Cables in a warehouse robot have to pass the battery bay high up, just under a removable deck plate, and may not be tied to that plate. Design the part that carries them across.

- It spans two steel cross walls, 380 mm apart inside, each 3.04 mm thick, with a slot 20.3 mm high and 3.34 mm wide, centred 44 mm below the deck plate's underside.
- It carries up to two looms, one above the other, each up to 11.5 mm thick, held at least every 150 mm with cable ties.
- The deck plate must come off and go on without touching it.
- Other cables cross underneath, from 60 mm below the deck plate down.
- The frame is welded and coated as one piece.
- Load: the cables' weight and the pull of tightening ties.
- Yearly need: 600, two per robot.

A flat strip on edge is stiff enough for cables and takes little width, so this is 3.04 mm S235, laser cut, with no folds. It shares the walls' gauge and is welded between them by a tab at each end.

The strip is 38 mm high in the middle. Its top lies 2 mm under the deck plate, so the plate never rests on it. The ends drop to 54 mm below the plate to meet the slots, which still clears the cables that cross beneath.

Ties pass through pairs of slots with a 5 mm bridge between them, so a tie cannot slide along. Three bridges, 90 mm apart, hold the upper loom 13 mm below the plate. Two more, 130 mm apart, hold the lower one at 28 mm. The 15 mm between the rows keeps two looms of 11.5 mm apart. The pattern is symmetrical, so the rail fits either way round.

CAD program (CadQuery, mm):

```python
"""Loom rail. x runs along it from midway between the walls; z is the height above the floor, with the deck plate's underside at z = 268."""

import math
import cadquery as cq

SHEET = 3.04
CROSS_X = 190
RAIL_Z = (228, 266)
RAIL_TAB_Z = 224
TAB_W = 20
TAB_SHORT = 0.5
RAIL_TIES = {"fore": (-90, 255), "middle": (0, 255), "aft": (90, 255), "low fore": (-65, 240), "low aft": (65, 240)}  # x and z
SIDES = (-1, 1)


def tie_slots(places, t):
    """Pairs of slots, each with a bridge between them for a cable tie."""
    width = math.ceil(t + 0.1)
    centres = [(x, z + s * (2 * width + 1) / 2) for x, z in places for s in SIDES]
    return cq.Workplane("XZ").pushPoints(centres).slot2D(5 + width, width).extrude(t, both=True)


def tabs(roots, t):
    """Tabs on an edge, for the slots in a plate that is t thick."""
    return cq.Workplane("XZ").pushPoints(roots).rect(2 * (t - TAB_SHORT), TAB_W).extrude(t / 2, both=True)


(low, top), foot = RAIL_Z, RAIL_TAB_Z - TAB_W / 2
half = [(CROSS_X - 36, low), (CROSS_X - 16, foot), (CROSS_X, foot), (CROSS_X, low + 10), (CROSS_X - 40, top)]
rail = (
    cq.Workplane("XZ")
    .polyline(half + [(-x, z) for x, z in half[::-1]])
    .close()
    .extrude(SHEET / 2, both=True)
    .edges("|Y")
    .filter(lambda e: abs(e.Center().x) < CROSS_X - 1)
    .fillet(10)
    .union(tabs([(s * CROSS_X, RAIL_TAB_Z) for s in SIDES], SHEET))
    .cut(tie_slots(RAIL_TIES.values(), SHEET))
)

result = rail
```
